Two arms stand on this upper plate of an indoor walking robot, and each can load its base with 0.8 N·m; two plates are needed a year. From the robot's axis, in plan with x right and y up, the plate rests on M3 spacers on a 119 mm circle about (20,−15), at 15°, 105°, 150°, 195°, 285° and 330°, and takes a stop button with a 16 mm bush at (−58,32), its flat 7.2 mm toward −y; the hips turn beyond a radius of 135 mm. The arms turn about (73,41), heading −10°, and (−1,−86), heading −49°; in each arm's own axes, x along its heading, y to its left, M2 screws stand at (0,±8) and (−20,±8), cable ties pass at (−22,c±4.25) and (−54,c±11), and a grommet for a 15 mm hole sits at (−76,c), where c is 22 for the first arm and 27 for the second.

The arms stand on one side of the robot, so I centre the plate on the spacers' circle at (20,−15) and not on the robot. At 211 mm across it then has 28 mm or more beyond each arm's axis. Its farthest point lies 25 + 105.5 = 130.5 mm from the robot's axis, inside the hips' 135.

An arm's 0.8 N·m pulls on two M2 screws 16 mm from the other pair: 800/16 = 50 N, or 25 N each. Acrylic of 5 mm takes that with washers under the nuts.

The laser cuts the outline, the two grommet holes and the button's hole, whose flat keeps the button from turning. The 2.2 and 3.4 mm holes are finer than the sheet is thick and are drilled in a jig. No threads are cut in the plate; screws pass through to nuts or spacers.

CAD program (build123d, mm):

```python
"""Deck."""

import math
from build123d import *

SERVO_OFFSET = 10  # output axis to the middle of the case
SHEET = 2
GROUP_CIRCLE = 16
M2_CLEAR = 2.2
M3_CLEAR = 3.4
FORK_INSIDE = 52
LONG_FORK, SHORT_FORK = 50, 30  # pivot to the back of the web
CHEEK_IN = FORK_INSIDE / 2
CHEEK_OUT = CHEEK_IN + SHEET
BEARING_WIDE = 4
FLANGE_THICK = 0.9
INSERT_LONG = 3
AXIS_HIGH = 16
WALL_IN = -(CHEEK_OUT + FLANGE_THICK - BEARING_WIDE - INSERT_LONG)
WALL_OUT = WALL_IN - SHEET
SHIN_OUTER = 12
SHIN_RIB = 6
SHIN_LENGTH = 151  # knee axis to the underside of the sole
FOOT_WIDE = 6.5
SOLE_INSET = 0.5
FOOT_X = SHIN_OUTER - SHIN_RIB / 2
THIGH = LONG_FORK + SHORT_FORK
THIGH_DROOP, SHIN_LEAN = 37, 4.5
HEEL_X = FOOT_X - FOOT_WIDE / 2 + SOLE_INSET
HIP_Z = THIGH * math.sin(math.radians(THIGH_DROOP)) + SHIN_LENGTH * math.cos(math.radians(SHIN_LEAN)) - HEEL_X * math.sin(math.radians(SHIN_LEAN))
DECK_D = 211
PLATE = 5
DECK_CENTRE = (20, -15)
DECK_GAP = 30  # the spacers' length
DECK_CIRCLE, DECK_SCREW_ANGLES = 119, (15, 105, 150, 195, 285, 330)
DISC_TOP = HIP_Z - AXIS_HIGH
DECK_TOP = DISC_TOP + DECK_GAP + PLATE
ARMS = {"black": ((73, 41), -10, 1, 2.5, 5), "pale": ((-1, -86), -49, -1, 0, 2)}
SWITCHES = {"Main switch": ((0, 112), 6, 2.6), "Stop button": ((-58, 32), 16, 7.2)}
SWITCH_PLAY = 0.15
TIE_BAND = (2.5, 1)
TIE_SPAN = 8.5
ARM_LANES = {"black": 22, "pale": 27}
BUNDLE_TIE_X = -22
SOCKET_TIE_X = -54
GROMMET_X = -76
EXTENSION_SIZE = (9.5, 4.2, 18)
ARM_SERVOS = 5
GROMMET_HOLE = 15
PIVOT_HOLES = [(side * SERVO_OFFSET, AXIS_HIGH) for side in (-1, 1)]
STAND_HOLES = [(x, AXIS_HIGH + side * GROUP_CIRCLE / 2) for x, _ in PIVOT_HOLES for side in (-1, 1)]
DECK_SCREWS = [(DECK_CENTRE[0] + DECK_CIRCLE / 2 * math.cos(math.radians(a)), DECK_CENTRE[1] + DECK_CIRCLE / 2 * math.sin(math.radians(a))) for a in DECK_SCREW_ANGLES]
SOCKET_TIE_SPAN = ARM_SERVOS * EXTENSION_SIZE[1]


def frame(origin, x, z):
    return Location(Plane(origin=origin, x_dir=x, z_dir=z))


def point(place, x=0, y=0, z=0):
    return (place * Pos(x, y, z)).position


def seat(link, horn, case, back, at=(0, 0, 0)):
    """The places of a servo and its cradle on a link, from the ways in which the horn, the case and the cradle's back point."""
    horn, case, back = Vector(horn), Vector(case), Vector(back)
    return link * frame(at, case, horn), link * frame(Vector(at) + case * SERVO_OFFSET + back * AXIS_HIGH, back.cross(horn), -back)


def arm_root(arm):
    return Pos(*ARMS[arm][0], DECK_TOP - WALL_OUT) * Rot(0, 0, ARMS[arm][1])


def base_seat(arm):
    return seat(arm_root(arm), (0, 0, 1), (-1, 0, 0), (0, -ARMS[arm][2], 0))


def arm_lane(arm, x):
    """On the top of the deck, on the line along which the arm's leads lie."""
    return arm_root(arm) * Pos(x, ARM_LANES[arm], WALL_OUT)


GROMMETS = {arm: tuple(point(arm_lane(arm, GROMMET_X)))[:2] for arm in ARMS}
DECK_TIE_HOLES = [tuple(point(arm_lane(arm, x), y=side * span / 2))[:2] for arm in ARMS
                  for x, span in ((BUNDLE_TIE_X, TIE_SPAN), (SOCKET_TIE_X, SOCKET_TIE_SPAN + TIE_BAND[1])) for side in (-1, 1)]
ARM_BOLTS = {arm: [tuple(point(base_seat(arm)[1], x, WALL_OUT, z))[:2] for x, z in STAND_HOLES] for arm in ARMS}


def keyed_round(diameter, flat):
    """A circle with a flat toward -y."""
    with BuildSketch(mode=Mode.PRIVATE) as outline:
        Circle(diameter / 2)
        with Locations((0, -flat)):
            Rectangle(diameter, diameter, align=(Align.CENTER, Align.MAX), mode=Mode.SUBTRACT)
    return outline.sketch


def switch_hole(switch):
    centre, bush, flat = SWITCHES[switch]
    return Pos(*centre) * keyed_round(bush + 2 * SWITCH_PLAY, flat + SWITCH_PLAY)


def deck_outline():
    with BuildSketch(mode=Mode.PRIVATE) as outline:
        with Locations(DECK_CENTRE):
            Circle(DECK_D / 2)
        with Locations(*DECK_SCREWS, *DECK_TIE_HOLES):
            Circle(M3_CLEAR / 2, mode=Mode.SUBTRACT)
        with Locations(*[p for bolts in ARM_BOLTS.values() for p in bolts]):
            Circle(M2_CLEAR / 2, mode=Mode.SUBTRACT)
        with Locations(*GROMMETS.values()):
            Circle(GROMMET_HOLE / 2, mode=Mode.SUBTRACT)
        add(switch_hole("Stop button"), mode=Mode.SUBTRACT)
    return outline.sketch


with BuildPart() as deck:
    extrude(deck_outline(), amount=PLATE)

result = deck.part
```
